A small crane turns on a vehicle's deck and must be stopped at each end of its swing, or its leads wind up. Design the block that takes the blow; there is one on each side, so 240 a year.

Take the slewing axis and the deck's top as datum. The crane's foot has flat flanks, 8 to 19 mm above the deck. It strikes a rubber buffer, 6 mm across at its base and 2 mm thick, which is glued to your block. The buffer's centre is 4.5 mm behind the axis and 9.5 mm above the deck. Its base lies 22 mm to the side of the axis.

The deck is 1.2 mm steel sheet, open from below and free for holes here. Keep within 35 mm of the centre line. The blow reaches 63 N, square to the foot's flank, should the motor's clutch stick; the flank then stands at 29° to the block's face. Indoor use.

The block is a short cantilever: 63 N at 9.5 mm, taken as if square to its face, gives at most 600 Nmm at the deck. I mill it from 5 mm ABS sheet, 29 mm long and 15 mm high, which leaves a flat face for the buffer. A laser would melt the edges and give off hydrogen cyanide.

Two tapping screws of 2.2 mm come up through the deck into the lower edge, so nothing sits in the foot's way. Their pilot holes are 1.7 mm wide, 10 mm deep and 14 mm apart; one lies almost under the buffer.

At the drilled base the stress is 600/107 = 5.6 MPa, low for ABS. The screws sit 2.5 mm from the edge about which the block tips, so they pull with about 600/2.5 = 240 N. Over 8.3 mm of thread in one hole that is about 4 MPa in shear. The front top corner is bevelled, and still leaves the whole buffer backed.

The model, in CadQuery:

```python
"""Slew stop.

The origin is the middle of the lower edge, which stands on the deck
12 mm behind the slewing axis and 24.5 mm to its side; x points back, y up.
"""

import cadquery as cq

pilot = {2.2: 1.7, 2.5: 1.8, 2.9: 2.3, 3: 2.1}
stop_l = 29
stop_h = 15
stop_t = 5
stop_bevel = (11, 5)
stop_pitch = 14
stop_depth = 10
SIDES = (-1, 1)

result = (
    cq.Workplane("XY")
    .polyline([
        (-stop_l / 2, 0),
        (stop_l / 2, 0),
        (stop_l / 2, stop_h),
        (stop_bevel[0] - stop_l / 2, stop_h),
        (-stop_l / 2, stop_h - stop_bevel[1]),
    ])
    .close()
    .extrude(stop_t / 2, both=True)
    .faces("<Y")
    .workplane(origin=(0, 0, 0))
    .pushPoints([(i * stop_pitch / 2, 0) for i in SIDES])
    .hole(pilot[2.2], stop_depth)
)
```
